Four identical posts hold up the head of a 1.5 m figure. Heights are from the post's lower end.
- Each stands on a 5 mm steel foot plate and carries a steel deck at 1,064 mm. Post centres are 240 x 160 mm apart.
- Cross rails, 20 mm square, join the posts at 189 and 619 mm, to both neighbours.
- Sheet brackets fit between the posts, against the faces that look inward along the 240 mm side. Each is held by M4 cap screws, driven from outside, at 409 and 469 mm on one pair of posts and at 699 and 799 mm on the other. All posts are to be interchangeable.
- A push on the head puts 25 N sideways on the top of each post, in any direction, with up to 100 N along it.
- Indoors, with damp floors.
- Eight a year.

Square steel tube, 20 x 20 x 1.5 mm, sawn to 1,064 mm, gives flat faces for rails and brackets and welds directly to deck and foot. S235 welds without special care.

The top bay, 435 mm above the upper rail, decides the strength. At the rail, 25 N x 435 mm / 580 mm³ gives 19 MPa. At the hole 699 mm up, the section drops to about 400 mm³, and 25 N x 365 mm gives 23 MPa, far below 235. The force along the post adds about 1 MPa.

All four hole positions are drilled in every post, so one part serves everywhere. Each hole is 8 mm in the outer wall and 4.5 mm in the inner one. The 7 mm screw head passes through the first and bears on the second, so tightening never squeezes the tube flat. After welding, the frame is coated against the damp.

The model, in FreeCAD:

```python
"""Upright. Screw heads pass through its outer wall, at +x, and bear on the inner one."""

import FreeCAD as App
import Part
from FreeCAD import Vector

BELLY_Z = 790
BASE_Z = 30
BASE_T = 6
BASE_TOP = BASE_Z + BASE_T
TUBE, TUBE_WALL, TUBE_R = 20, 1.5, 3
PLATE_T = 5
UPRIGHT_Z = BASE_TOP + PLATE_T
DECK_Z = 1105
MOUNT_Z = 480
MOUNT_BOLT_PITCH = 60
BAFFLE_BOLT_PITCH = 100
CLEAR = {3: 3.4, 4: 4.5, 5: 5.5, 6: 6.6, 8: 9}


def rounded_bar(size, radius, length):
    bar = Part.makeBox(size, size, length, Vector(-size / 2, -size / 2, 0))
    corners = [e for e in bar.Edges if e.BoundBox.ZLength > length / 2]
    return bar.makeFillet(radius, corners)


def square_tube(length):
    outer = rounded_bar(TUBE, TUBE_R, length)
    inner = rounded_bar(TUBE - 2 * TUBE_WALL, TUBE_R - TUBE_WALL, length)
    return outer.cut(inner)


UPRIGHT_HOLES = [z + s * pitch / 2 - UPRIGHT_Z for z, pitch in ((MOUNT_Z, MOUNT_BOLT_PITCH), (BELLY_Z, BAFFLE_BOLT_PITCH)) for s in (-1, 1)]
HEAD_HOLE = 8

upright = square_tube(DECK_Z - UPRIGHT_Z)
for z in UPRIGHT_HOLES:
    head = Part.makeCylinder(HEAD_HOLE / 2, TUBE, Vector(0, 0, z), Vector(1, 0, 0))
    screw = Part.makeCylinder(CLEAR[4] / 2, TUBE, Vector(0, 0, z), Vector(-1, 0, 0))
    upright = upright.cut(head).cut(screw)

result = upright
Part.show(result)
```
